Design the contact that takes charging current when a robotic mower drives onto its station. It carries 4 A at 30 V, outdoors and in damp air, several times a day for years.

Take the screw axis and the top of its post as datum. The post is 6 mm across with a pilot for a 2.9 mm screw, which also holds the lead's ring tag. Ribs on both sides of the post leave 12.8 mm between them. The station's prong comes in horizontally over the screw, 18 mm up, and pushes away from it. A plastic wall stands 16.6 mm beyond the screw axis at that height and may serve as the end stop. The prong's height can vary by 3 mm either way. Each mower has two, so 16,000 a year. It can push against the station with up to 100 N, which the two share.

The contact has to be conductor and spring in one, so I use phosphor bronze strip in a hard temper, stamped in a progressive die and nickel plated against the damp.

It is an L, 0.5 mm thick and 12 mm wide. That width leaves 0.4 mm to each rib, so it can't turn under its single screw. The upright leaf stands 13 mm from the screw and is 24 mm high, which covers the prong's scatter with 3 mm to spare.

The wall is 3.6 mm behind the leaf, but the leaf leans as it bends, so its top edge gets there first, when the prong has moved it about 2.6 mm. Leaf and free foot bend together: 2.6 × 13,750 / (18³/3 + 18² × 10) gives about 6.9 N. The stress at the bend is then 6 × 6.9 × 18 / (12 × 0.5²) = 250 MPa, and about 260 MPa with the prong 3 mm lower.

From there on the leaf is a bridge between foot and wall. Under half of the mower's push, 50 N, its top edge bears on the wall with (50 × 7,236 − 3.6 × 13,750) / 10,368 = 30 N, where 7,236 and 10,368 mm³ stand for the top edge's give to the prong and to the wall. The stress at the prong is 6 × 30 × 6 / (12 × 0.5²) = 360 MPa. It is at most about 410 MPa, with the prong 3 mm low, which hard bronze takes but soft strip wouldn't. Hard bronze yields at about 500 MPa, and that rules out a higher leaf: at 30 mm the top edge would bear with 23 N, but 12 mm above the prong, so the stress would be 6 × 23 × 12 / (12 × 0.5²) = 550 MPa and the leaf would stay bent. The bend has a 2 mm inside radius, four times the thickness, so that hard strip doesn't crack.

The part in build123d (millimetres):

```python
"""Charge contact. From its screw hole. The station's prong bends the upright leaf, until its top edge meets the wall behind it."""

import math
from build123d import *

LARGE, SMALL = 4.2, 2.9  # thread-forming screws
CLEAR = {LARGE: 4.6, SMALL: 3.3}


def slope(angle):
    return math.tan(math.radians(angle))


ALONG_Y = Plane.XZ  # sketches in x and z


def outline(corners, inset=0.0, z=0.0):
    """A closed wire round corners (x, y, radius), set in by inset."""
    points = [Vector(x, y, z) for x, y, _ in corners]
    sense = math.copysign(1, sum(a.cross(b).Z for a, b in zip(points, points[1:] + points[:1])))
    turns = []
    for k, (_, _, r) in enumerate(corners):
        a, b = (points[k] - points[k - 1]).normalized(), (points[(k + 1) % len(points)] - points[k]).normalized()
        angle = math.atan2(a.cross(b).Z, a.dot(b))
        inward = Vector(-(a + b).Y, (a + b).X).normalized() * sense
        tip, way = points[k] + inward * (inset / math.cos(angle / 2)), math.copysign(1, angle) * sense
        r = max(r - way * inset, 0.3) if r else 0
        leg = r * math.tan(abs(angle) / 2)
        turns.append((tip - a * leg, tip + inward * (way * r * (1 / math.cos(angle / 2) - 1)), tip + b * leg))
    edges = []
    for (start, middle, end), (following, _, _) in zip(turns, turns[1:] + turns[:1]):
        if (end - start).length > 1e-6:
            edges.append(Edge.make_three_point_arc(start, middle, end))
        if (following - end).length > 1e-6:
            edges.append(Edge.make_line(end, following))
    return Wire(edges)


def peg(d, z0, z1, at=(0, 0), draft=1.0):
    """A round boss or hole, d across at z0, that narrows toward z1."""
    place, height = Plane((at[0], at[1], z0), x_dir=(1, 0, 0), z_dir=(0, 0, z1 - z0)), abs(z1 - z0)
    return Solid.make_cone(d / 2, d / 2 - height * slope(draft), height, place) if draft else Solid.make_cylinder(d / 2, height, place)


def rod(d, z0, z1, at=(0, 0)):
    return peg(d, z0, z1, at, 0)


def cut(*tools):
    add(list(tools), clean=False, mode=Mode.SUBTRACT)


CONTACT = dict(t=0.5, w=12, r=2, tail=5, reach=13, height=24)  # a leaf of 30 would stay bent under the mower's push

t, w, r, tail, reach, height = CONTACT.values()
with BuildPart() as contact:
    with BuildSketch(ALONG_Y):
        add(Face(outline([(tail, 0, 0), (-reach, 0, r + t), (-reach, height, 0), (t - reach, height, 0), (t - reach, t, r), (tail, t, 0)])))
    extrude(amount=w / 2, both=True)
    cut(rod(CLEAR[SMALL], 0, t))

result = contact.part
```
